The wrist of a painting robot has two gear trains. Each has a gear at either end with an idler between, and we want one design for all four end gears, 800 a year.

Take the face of the inner ring or shoulder that the gear is clamped against as zero, outward positive. That face is about 12.9 mm across. Fixed parts lie round it: up to 28 mm across at zero, 44 to 56 mm across at +1, and screw heads beyond 64 mm across at +2.

- Shaft: 10 mm, ending at 10.5, with an M4 thread in its end. Its 3 × 3 × 8 mm key spans 1.5 to 9.5.
- Idler: 60 teeth of module 1, 60 mm away, teeth from 3 to 11. The train must run one to one.
- Cover: its inner face is at 14.8, and the end screw with its washer takes 3.2 mm.

Worst torque is 3.8 N m, either way, at about 3000 rpm in grease.

Sixty millimetres between centres and one to one give 60 teeth of module 1, in line with the idler and 8 mm wide. Peak tooth force is 3.8 / 0.03 = 127 N, under 40 MPa at the tooth root.

The gear must press on the turning face without touching what stands still round it. A short conical nose does this: 12.8 mm across at the face, 20 mm where it meets the gear, and 3 mm high. The teeth and web stay at least 2 mm above what lies under them, and at 62 mm over the tips the gear turns inside the ring of screw heads.

The outer face is at 11, half a millimetre past the shaft's end, so the end screw clamps the gear and not the shaft. Its head then ends at 14.2, inside the cover.

A keyway runs right through. The key's flank sees about 130 MPa at peak, which the case-hardened 16MnCr5 takes easily. The gear is turned, keyed and hobbed, and its bore is ground after hardening.

The model, in CadQuery:

```python
"""Train gear. The brief's zero, the face that the gear is clamped against, lies at z = 57 here; +z points outward."""

import math
import cadquery as cq

LEAD = 0.5


def polar(r, angle):
    return r * math.cos(math.radians(angle)), r * math.sin(math.radians(angle))


BACKLASH, PRESSURE_ANGLE = 0.06, 20  # what each tooth is thinned by, in modules; a pair of gears has twice this backlash


def half_tooth(r, module, teeth):
    """The angle from the middle of an involute tooth to its flank, at radius r."""
    involute = lambda a: math.tan(a) - a
    base = module * teeth / 2 * math.cos(math.radians(PRESSURE_ANGLE))
    return (math.pi / 2 - BACKLASH) / teeth + involute(math.radians(PRESSURE_ANGLE)) - involute(math.acos(min(base / r, 1)))


def toothed(module, teeth, z0, z1):
    """The toothed prism that bounds the blank; a tooth stands on +x."""
    root, tip, step = module * (teeth / 2 - 1.25), module * (teeth + 2) / 2 + 0.1, 360 / teeth
    middle = (2 * root + tip) / 3
    at = lambda r, k, side: polar(r, k * step + side * math.degrees(half_tooth(r, module, teeth)))
    w = cq.Workplane("XY", origin=(0, 0, z0)).moveTo(*at(root, 0, -1))
    for k in range(teeth):
        if k:
            w = w.lineTo(*at(root, k, -1))
        w = (
            w.threePointArc(at(middle, k, -1), at(tip, k, -1))
            .lineTo(*at(tip, k, 1))
            .threePointArc(at(middle, k, 1), at(root, k, 1))
        )
    return w.close().extrude(z1 - z0)


CROSS_BEARING = (10, 19, 5)
KEY_WIDTH, KEY_FLOOR = 3, 3.2
KEY_WAY = KEY_FLOOR + KEY_WIDTH + 0.3  # the floor of the hub's keyway
MODULE, TEETH, Z0, Z1 = 1, 60, 60, 68  # the idler has the same teeth
TRAIN_HUB = 57

bore = CROSS_BEARING[0] / 2
tip = MODULE * (TEETH + 2) / 2

# The half section of the blank
TRAIN_BLANK = [
    (bore + 0.3, TRAIN_HUB),
    (12.8 / 2, TRAIN_HUB),
    (20 / 2, Z0),
    (tip - LEAD, Z0),
    (tip, Z0 + LEAD),
    (tip, Z1 - LEAD),
    (tip - LEAD, Z1),
    (bore + LEAD, Z1),
    (bore, Z1 - LEAD),
    (bore, TRAIN_HUB + 0.3),
]

blank = cq.Workplane("XZ").polyline(TRAIN_BLANK).close().revolve(360, (0, 0, 0), (0, 1, 0))

# A keyway on +y of the bore
keyway = (
    cq.Workplane("XY", origin=(0, KEY_WAY / 2, TRAIN_HUB))
    .rect(KEY_WIDTH, KEY_WAY)
    .extrude(Z1 - TRAIN_HUB)
)

result = blank.intersect(toothed(MODULE, TEETH, TRAIN_HUB, Z1)).cut(keyway)
```
